- Lets someone on the floor switch and reset a breaker overhead, by pulling down with a hookstick whose hook is 12 mm thick.
- Turns on an M6 stud in a vertical cover, running 1.7 mm off it between washers. Datum: that stud.
- The breaker's toggle comes through the cover 30 mm below. It is 6 mm wide, 7 mm from top to bottom, and tips sideways by 22 degrees each way about an axis 13.5 mm behind the cover's face. On a trip it must be free to carry the rocker back.
- An M6 stop stud stands 30 mm above the datum. Travel is 15 degrees each way.
- Its own weight must not push the toggle either way.
- The pull is up to 100 N.
- Indoors, 500 a year.

Pulling down has to do both jobs, so there are two arms, one each side of the pivot. They are alike, which also balances the rocker.

It is one piece of 3.04 mm S235, laser-cut, bent twice and zinc plated. The arms rise at 30 degrees, which lifts the middle of each eye about 15 mm off the cover and leaves room for the hook behind it. The eyes are 17 mm for a 12 mm hook, in arms 24 mm wide. The tilt leaves 13.2 mm of that for a hook offered straight at the cover. Eyes of 15 mm would leave only 11.5 mm, and the hook would go in only when twisted to suit the arm.

The eyes lie 58 mm from the pivot and the toggle 30 mm, so 100 N becomes about 195 N at the toggle. An open fork 13 mm wide straddles the toggle, with 3.5 mm to spare on each side when upright. Opposite it, a curved slot 7 mm wide runs on the stop stud and ends the travel, so that a hard pull lands on the stud and not on the breaker. The pivot hole is 6.3 mm, loose enough to follow a trip.

The fork's width keeps a hard pull off the breaker. At the stop the toggle is nearly 0.7 mm short of its own end, and the pivot hole's play of 0.15 mm each way, doubled at the fork, takes 0.3 mm of that. A fork of 12.2 mm would leave only 0.25 mm, which the play would use up. The cover and the breaker's bracket can each shift 0.75 mm on their screws, so the cover is tightened last: the rocker is pulled hard against each stop, and the cover set so that the fork clears the toggle at both. The fork tips the toggle by between 19 and 20 degrees, and a trial must show that the breaker still switches and resets there.

The part in build123d (millimetres):

```python
"""Rocker. The origin is on the pivot stud's axis, at the face toward the cover; X points up and Z away from the cover."""

from math import cos, degrees, radians, sin
from build123d import *

PLATE = 3.04
LENGTH = 552
ROCKER_R = 30
ROCK = 15


def bent(plane, points, t, radius=None):
    """Section of a bent strip: the points follow one face, and the metal lies to their left."""
    points = [Vector(p) for p in points]
    radii = radius if isinstance(radius, list) else [radius or t] * (len(points) - 2)
    lefts = [Vector(a.Y - b.Y, b.X - a.X).normalized() for a, b in zip(points, points[1:])]
    with BuildSketch(plane) as section:
        with BuildLine():
            for depth in (0, t):
                here = points[0] + lefts[0] * depth
                for corner, r, a, b in zip(points[1:], radii, lefts, lefts[1:]):
                    reach = r + t if a.cross(b).Z > 0 else -r
                    centre = corner + (a + b) * reach / (1 + a.dot(b))
                    arc = [centre + way * (depth - reach) for way in (a, (a + b).normalized(), b)]
                    Line(here, arc[0])
                    here = ThreePointArc(*arc) @ 1
                Line(here, points[-1] + lefts[-1] * depth)
            for end in (0, -1):
                Line(points[end], points[end] + lefts[end] * t)
        make_face()
    return section.sketch


def both_legs(leg):
    return [(-x, z) for x, z in reversed(leg)] + leg


def holes(places, d, plane=Plane.XY, depth=LENGTH):
    with Locations(plane), Locations(*places):
        Hole(d / 2, depth)


def arc_slot(radius, angle, pin):
    """A slot about a pivot in which a pin travels through this angle."""
    span = angle - degrees(1 / radius)
    with BuildSketch() as slot:
        with BuildLine(mode=Mode.PRIVATE):
            path = CenterArc((0, 0), radius, 90 - span / 2, span)
        SlotArc(path, pin + 1)
    return slot.sketch


rise = radians(30)
with BuildPart() as rocker:
    extrude(bent(Plane.YZ, both_legs([(35, 0), (35 + 40 * cos(rise), 40 * sin(rise))]), PLATE), 12, both=True)
    with BuildSketch():
        RectangleRounded(80, 32, 3)
        with Locations((-40, 0)):  # fork
            SlotOverall(44, 13, mode=Mode.SUBTRACT)
        add(arc_slot(ROCKER_R, 2 * ROCK, 6), rotation=-90, mode=Mode.SUBTRACT)  # stops
    extrude(amount=PLATE)
    Hole(3.15)
    for s in (-1, 1):  # eyes
        holes([(0, s * 27)], 17, Plane(Location((0, s * 35, 0), (s * degrees(rise), 0, 0))), 2 * PLATE)

result = rocker.part
```
